- One-way valve in the ring-shaped gap between a fixed stem and an elbow that turns on it by hand.
- Air coming down must pass freely, opening at 0.05 MPa or less. Air coming up, at as much as 1.6 MPa, must be stopped.
- Datum: the underside of a 7.2 mm land on the stem; depths count downward.
- Stem: groove with a 4.6 mm root down to 1.2 mm, then a 5.3 mm core down to 2.9 mm.
- Elbow: 8 mm bore at the datum, narrowing to 7.5 mm at 0.45 mm depth and straight below that.
- It is stretched over a 7.4 mm shank at assembly.
- Unoiled air, 5 to 60 °C; 40,000 a year.

A cup with its lip pointing down does both jobs without a spring. Pressure from below spreads the lip against the bore; flow from above folds it inward.

The heel is 1.1 mm thick in the 1.2 mm groove, and its 4.5 mm hole grips the 4.6 mm root. It is no more than 7 mm across, so air gets past it in the 7.5 mm bore. The lip thins to 0.25 mm and ends at 7.8 mm across, 0.15 mm of interference on each side, with a 0.1 mm band that touches the bore. In the bore, 0.85 mm is left between the lip's tip and the core, which is room to fold. I estimate that it opens at 0.03 to 0.04 MPa; samples must confirm it.

Nitrile stretches over the shank and suits the air. The seal is pressed in a mould that parts at the lip's end, with the lower plate forming the hollow.

The part in CadQuery (millimetres):

```python
"""Check seal. A cup with its heel on z = 0. Air coming down folds the lip; air coming up spreads it and is stopped."""

import cadquery as cq

LOWER_BORE = 7.5
CHECK_SEAL_LENGTH, CHECK_SEAL_HEEL, CHECK_SEAL_LIP, CHECK_SEAL_BAND = 1.75, 1.1, 0.25, 0.1  # the thin lip opens at 0.3 to 0.4 bar
CHECK_SEAL_ID, CHECK_SEAL_HEEL_D, CHECK_SEAL_OD = 4.5, 6.5, LOWER_BORE + 0.3  # as moulded
CHECK_LIP_ROOT = (6.4, 7)  # the lip's inside and outside diameters where it leaves the heel


def half_section(*corners):
    """The half section of a round piece, from (diameter, z) corners."""
    return cq.Workplane("XZ").polyline([(d / 2, z) for d, z in corners]).close()


inside, outside = CHECK_LIP_ROOT
seal = half_section(
    (CHECK_SEAL_ID, 0),
    (CHECK_SEAL_HEEL_D, 0),
    (outside, -CHECK_SEAL_HEEL),
    (CHECK_SEAL_OD, CHECK_SEAL_BAND - CHECK_SEAL_LENGTH),
    (CHECK_SEAL_OD, -CHECK_SEAL_LENGTH),
    (CHECK_SEAL_OD - 2 * CHECK_SEAL_LIP, -CHECK_SEAL_LENGTH),
    (inside, -CHECK_SEAL_HEEL),
    (CHECK_SEAL_ID, -CHECK_SEAL_HEEL),
).revolve(360, (0, 0, 0), (0, 1, 0))

result = seal
```
